Design the large wheel of a servo's third reduction stage, with heights measured from its underside.

It is driven by a hardened pinion of 11 teeth, module 0.3, 20°, shift +0.4, 9.0 mm away, with teeth from −1.2 to +1.7 mm. We want about 4.5 : 1. It sits on a hardened 13-tooth pinion of module 0.4, whose teeth are cut down to 5.63 mm where the wheel goes, above a shoulder at zero. The two must never slip: a jam puts 0.59 N m through the joint and 80 N on your teeth.

Another gear turns 0.4 mm below, and a bush face is 1.9 mm up. The output shaft, 6.6 mm thick, stands 11 mm from your axis. It turns at up to 230 rpm in grease, both ways. One per servo, 100,000 servos a year.

The neighbouring shaft leaves a radius of 11 − 3.3 = 7.7 mm. The centre distance gives 2 × 9.0 / 0.3 − 11 = 49 teeth, and a shift of −0.4 to match the pinion brings the tip radius to 7.53 mm. That clears the shaft by 0.17 mm.

I make the wheel 1.7 mm thick, ending level with the pinion's teeth and 0.2 mm under the bush. With 80 N on that width I expect root stresses above 500 MPa, which brass would not stand. It is 42CrMo4, turned, hobbed and hardened to 50 HRC.

The eye is 5.6 mm, 0.03 mm smaller than the cut-down pinion teeth, so these press in and hold. At that radius the jam asks for 0.59 / 0.0028 = 210 N, shared by 13 teeth. A plain disc needs no hub, and its edges are broken by 0.1 mm.

The model, in CadQuery:

```python
"""Upper wheel."""

import cadquery as cq
from math import acos, cos, pi, radians, sin, tan

PRESSURE_ANGLE, SHIFT = 20, 0.4
MODULE, TEETH = 0.3, 49
WHEEL_SHIFT, THIN = -SHIFT, 0.055

TIP_D = MODULE * (TEETH + 2 + 2 * WHEEL_SHIFT)
# The shift at which the teeth come out thinned.
CUT_SHIFT = WHEEL_SHIFT - THIN / (2 * MODULE * tan(radians(PRESSURE_ANGLE)))

UPPER_WHEEL_B = 1.7
UPPER_EYE = 5.6
BREAK = 0.1


def tooth_gaps(length):
    """The involute gaps; a tooth stands on +X."""
    pitch_r, pressure = MODULE * TEETH / 2, radians(PRESSURE_ANGLE)
    base_r, root_r = pitch_r * cos(pressure), pitch_r - MODULE * (1.25 - CUT_SHIFT)
    end_r = TIP_D / 2 + 0.02
    mid_r = (base_r + end_r) / 2
    gap = MODULE * (pi / 2 - 2 * CUT_SHIFT * tan(pressure))

    def flank(r, side):
        roll = acos(min(base_r / r, 1))
        angle = gap / (2 * pitch_r) - (tan(pressure) - pressure) + (tan(roll) - roll)
        return r * cos(angle), side * r * sin(angle)

    one = (
        cq.Workplane("XY")
        .moveTo(*flank(root_r, 1))
        .lineTo(*flank(base_r, 1))
        .threePointArc(flank(mid_r, 1), flank(end_r, 1))
        .threePointArc((end_r, 0), flank(end_r, -1))
        .threePointArc(flank(mid_r, -1), flank(base_r, -1))
        .lineTo(*flank(root_r, -1))
        .threePointArc((root_r, 0), flank(root_r, 1))
        .close()
        .extrude(length)
        .val()
    )
    return (
        cq.Workplane("XY")
        .polarArray(0, 180 / TEETH, 360, TEETH)
        .eachpoint(lambda loc: one.moved(loc))
    )


def bored(outside, bore, length):
    """An outside profile, from z = 0 up, closed by a bore with broken edges."""
    r = bore / 2
    return [*outside, (r + BREAK, length), (r, length - BREAK), (r, BREAK), (r + BREAK, 0)]


def disc_profile(d, length):
    return [(d / 2 - BREAK, 0), (d / 2, BREAK), (d / 2, length - BREAK), (d / 2 - BREAK, length)]


outside = disc_profile(TIP_D, UPPER_WHEEL_B)

result = (
    cq.Workplane("XZ")
    .polyline(bored(outside, UPPER_EYE, UPPER_WHEEL_B))
    .close()
    .revolve(360, (0, 0, 0), (0, 1, 0))
    .cut(tooth_gaps(UPPER_WHEEL_B))
)
```
